Each control surface servo on our aircraft lies on its side behind a removable panel in the wing or tail skin, and must come out with it. There are six per aircraft, 360 a year; some servos face left and some right.

Datum: the servo's axis projected on the panel's outer face, x along the chord, y along the axis, z inward, in mm.

- **Skin window:** x = -38.5 to 19.5, y = ±30.5. A frame behind it, 1.5 below the outer surface, has an opening from x = -36.4 to 17, y = ±22.
- **Frame screws:** 2.2 mm tapping, at x = -31 and 12, y = ±26.
- **Servo:** 15 wide, axis at z = 9.3, case from x = -27.5 to 8. Its two ears are 2 thick and end at x = -34 and 14.5, with holes at x = -31 and 11.5, for 2.2 x 6.5 tapping screws along y.

The servo's peak is 2.4 N m on a 24 mm arm, which pulls along x, 18.5 mm to the side of the ears' seating face. The outside is in the airstream.

The panel is also the servo's mount, so its stiffness sets how precisely the surface is held. Powder-printed aluminium AlSi10Mg, stress-relieved and painted outside, makes plate, posts and ribs in one piece. The servo's tapping screws form their own threads in it, as they do in aluminium castings.

- **Plate:** 57 x 60 x 1.5 mm. It lies flush on the frame with 0.5 mm of gap all round.
- **Posts:** one under each ear, 6.4 x 6 mm, with a 1.9 mm hole drilled right through at z = 9.3. PA12 would get 1.7 mm; in aluminium the wider hole and a drop of oil keep the small screws from shearing as they go in. They reach 4.5 mm into the post. A screw can enter from either side, so one cover serves servos that face left or right. The case clears the plate by 0.3 mm.
- **Ribs:** outside each post, 1.5 mm thick, 6.5 mm high and 40 mm long. They stiffen the thin plate and fit inside the frame's opening.

At its peak the arm pulls with 2.4 / 0.024 = 100 N. Each post takes 50 N at 7.8 mm above the plate: 390 / 41 mm³ = 9.5 MPa. The pull's 21.5 mm offset from the posts' middle adds 100 × 21.5 / 42.5 = 51 N sideways, or 10 MPa, and the servo's tilting 1.5 MPa. The sum in the posts, 21 MPa, would be under half even of PA12's strength.

The plate at their feet sets the material. Each post's 390 N mm spreads into it round a foot of about 3.2 mm radius: 6 × 390 / (2π × 3.2 × 1.5²) = 52 MPa. PA12 bears about 48, and the case leaves only 0.3 mm for a thicker plate. AlSi10Mg yields at about 200 MPa, nearly four times the load. If the ribs took none of the sideways 51 N, that would add at most 53 MPa, and 105 MPa is still about half the yield. The cover weighs 18 g, nearly three times as much as in PA12.

The part in CadQuery (millimetres):

```python
"""Servo cover, of aluminium AlSi10Mg. The servo is screwed to its two posts, facing either way."""

import cadquery as cq

SERVO_EARS = (-31, 11.5)
SERVO_POST = 3
SERVO_RISE = 9.3
COVER, COVER_T, COVER_SCREWS = (-38, 19, 30), 1.5, [(x, y) for x in (-31, 12) for y in (-26, 26)]

plate = (
    cq.Workplane("XY", origin=((COVER[0] + COVER[1]) / 2, 0, 0))
    .rect(COVER[1] - COVER[0], 2 * COVER[2])
    .extrude(COVER_T)
    .edges("|Z")
    .fillet(4.5)
)

posts = (
    cq.Workplane("XY", origin=(0, 0, COVER_T))
    .pushPoints([(x, 0) for x in SERVO_EARS])
    .rect(6.4, 2 * SERVO_POST)
    .extrude(SERVO_RISE + 4.5 - COVER_T)
)
post_holes = (
    cq.Workplane("XZ")
    .pushPoints([(x, SERVO_RISE) for x in SERVO_EARS])
    .circle(1.9 / 2)      # for a 2.2 tapping screw in aluminium
    .extrude(SERVO_POST, both=True)
)

ribs = (
    cq.Workplane("XY", origin=(0, 0, COVER_T))
    .pushPoints([(x + 3.95 * out, 0) for x, out in zip(SERVO_EARS, (-1, 1))])
    .rect(1.5, 40)
    .extrude(6.5)
)

screw_holes = cq.Workplane("XY").pushPoints(COVER_SCREWS).circle(2.5 / 2).extrude(COVER_T)

result = plate.union(posts).cut(post_holes).union(ribs).cut(screw_holes)
```
